- Earths a copper foil screen inside a transformer coil to the steel clamp below.
- Datum: on the clamp's top face (z = 0), straight below the foil's rear face (x = 0); +x runs toward the core, y along the clamp from the coil's middle.
- Foil: upright, from z = 50 to 470. The lead is brazed to its outer side.
- Insulation is wrapped tightly over the joint: keep the lead under 1 mm thick there.
- Clamp: its edge is at x = 26, with an M8 earth bolt at x = 48, y = 35. The coil hangs 40 mm above the clamp, so a spanner must reach the bolt's head through that gap, from the −x side.
- Current: noise and charging current only.
- Heat: 220 °C class.
- 1200 a year.

Little current flows, so the fit under the insulation decides the section: copper strip 25 × 0.8 mm. It is cut flat with its side foot and bent once, with no die.

The upright leg reaches z = 470 and follows the foil for its full 420 mm, which gives a long brazed joint and connects the screen along its whole height. At the clamp the strip turns through 90° and runs in over the edge to the bolt's line.

The foot then turns sideways along the clamp to a 9 mm hole at y = 35. With the hole straight in front of the upright, the strip would stand in the spanner's swing. Moved sideways, the bolt's axis is 22.5 mm past the strip's edge. Soft copper lets the fitter dress the foot flat on the clamp.

CAD program (FreeCAD, mm):

```python
"""Shield lead. Brazed down the back of the foil. Its foot runs along the top of the lower clamp, so that the strip is out of the spanner's way."""

import math

import FreeCAD as App
import Part
from FreeCAD import Vector

LEG = 110
STACK = 152
WINDOW = 480
WRAP_THICK = 0.5
CORE_Z = 440
CORE_TOP = CORE_Z + WINDOW + 2 * LEG
CORE_MID = (CORE_Z + CORE_TOP) / 2
CLAMP_HEIGHT = 90
SHELF_Z = CORE_Z + CLAMP_HEIGHT
FLANGE_HOLE_X = 114
WINDING_HEIGHT = 420
MARGIN = 10
COIL_HEIGHT = WINDING_HEIGHT + 2 * MARGIN
COIL_Z = CORE_MID - COIL_HEIGHT / 2
COIL_TOP = COIL_Z + COIL_HEIGHT
TUBE_PLAY, TUBE_RADIUS = 1, 4
WEDGE_HEEL = 6
WEDGE_TIP = 1
PACKING = 3
DUCT = 10
LAYER_SHEET = 0.8
SIX_TURNS, SEVEN_TURNS, PRIMARY_BUILD = 9.2, 11.2, 15  # thickness of six and seven turns of the secondary winding's foil, and of half a primary, with the aramid between their layers
SHIELD_THICK = 0.3
SEAM_THICK = 0.5
BAND_THICK = 1
COIL_BUILD = (
    ("tube", PACKING + WEDGE_HEEL + WEDGE_TIP, TUBE_PLAY, 2.5),
    ("inner secondary", DUCT, 0, SIX_TURNS),
    ("secondary sheet", 0, 0, LAYER_SHEET),
    ("middle secondary", DUCT, 0, SIX_TURNS),
    ("middle sheet", 0, 0, LAYER_SHEET),
    ("outer secondary", DUCT, 0, SEVEN_TURNS),
    ("inner barrier", DUCT, 0, 1.5),
    ("shield", 0, 0, SHIELD_THICK),
    ("outer barrier", SEAM_THICK + SHIELD_THICK, 0, 1.5),
    ("inner primary", 0, 0, PRIMARY_BUILD - LAYER_SHEET),
    ("primary sheet", 0, 0, LAYER_SHEET),
    ("outer primary", DUCT, 0, PRIMARY_BUILD),
    ("band", 0, 0, BAND_THICK),
)
STRIP_WIDTH, STRIP_THICK, STRIP_END, SHIELD_BOLT_Y = 25, 0.8, 15, 35
METRIC = {
    8: dict(pitch=1.25, flats=13, head=5.3, nut=6.8, clear=9, washer=(8.4, 16, 1.6), wide=(8.4, 24, 2), conical=(8.4, 18, 2)),
    10: dict(pitch=1.5, flats=16, head=6.4, nut=8.4, clear=11, washer=(10.5, 20, 2), wide=(10.5, 30, 2.5), conical=(10.5, 23, 2.5)),
    12: dict(pitch=1.75, flats=18, head=7.5, nut=10.8, clear=13.5, washer=(13, 24, 2.5), wide=(13, 37, 3), conical=(13, 29, 3)),
}


def coil_layers():
    x, y, radius, layers = STACK / 2 + WRAP_THICK, LEG / 2 + WRAP_THICK, TUBE_RADIUS - TUBE_PLAY, {}
    for name, duct, side, wall in COIL_BUILD:
        x, y, radius = x + duct, y + side, radius + side
        layers[name] = dict(x=x, y=y, radius=radius, wall=wall)  # inside half sizes and corner radius
        x, y, radius = x + wall, y + wall, radius + wall
    return layers


LAYER = coil_layers()
SHIELD_FACE = LAYER["shield"]["x"] + SHIELD_THICK


def folded(length, height, thickness, radius, y):
    """Section of a sheet bent to an L, from the ends of its legs and its inside radius. The back of the upright is at x = -thickness."""
    outer = radius + thickness
    middle = math.sqrt(0.5)

    def point(x, z):
        return Vector(x, y, z)

    def bend(start, r, end):
        return Part.Arc(start, point(radius - r * middle, outer - r * middle), end).toShape()

    a, b = point(-thickness, height), point(-thickness, outer)
    c, d = point(radius, 0), point(length, 0)
    e, f = point(length, thickness), point(radius, thickness)
    g, h = point(0, outer), point(0, height)
    return Part.Face(Part.Wire([
        Part.makeLine(a, b),
        bend(b, outer, c),
        Part.makeLine(c, d),
        Part.makeLine(d, e),
        Part.makeLine(e, f),
        bend(f, radius, g),
        Part.makeLine(g, h),
        Part.makeLine(h, a),
    ]))


hole_x, height = SHIELD_FACE - FLANGE_HOLE_X, COIL_TOP - MARGIN - SHELF_Z
section = folded(hole_x + STRIP_WIDTH / 2, height, STRIP_THICK, STRIP_THICK, -STRIP_WIDTH / 2)
part = section.extrude(Vector(0, STRIP_WIDTH, 0))
foot = Part.makeBox(STRIP_WIDTH, SHIELD_BOLT_Y + STRIP_END, STRIP_THICK, Vector(hole_x - STRIP_WIDTH / 2, 0, 0))
part = part.fuse(foot).removeSplitter()
hole = Part.makeCylinder(METRIC[8]["clear"] / 2, STRIP_THICK + 2, Vector(hole_x, SHIELD_BOLT_Y, -1))
part = part.cut(hole)

result = part
Part.show(result)
```
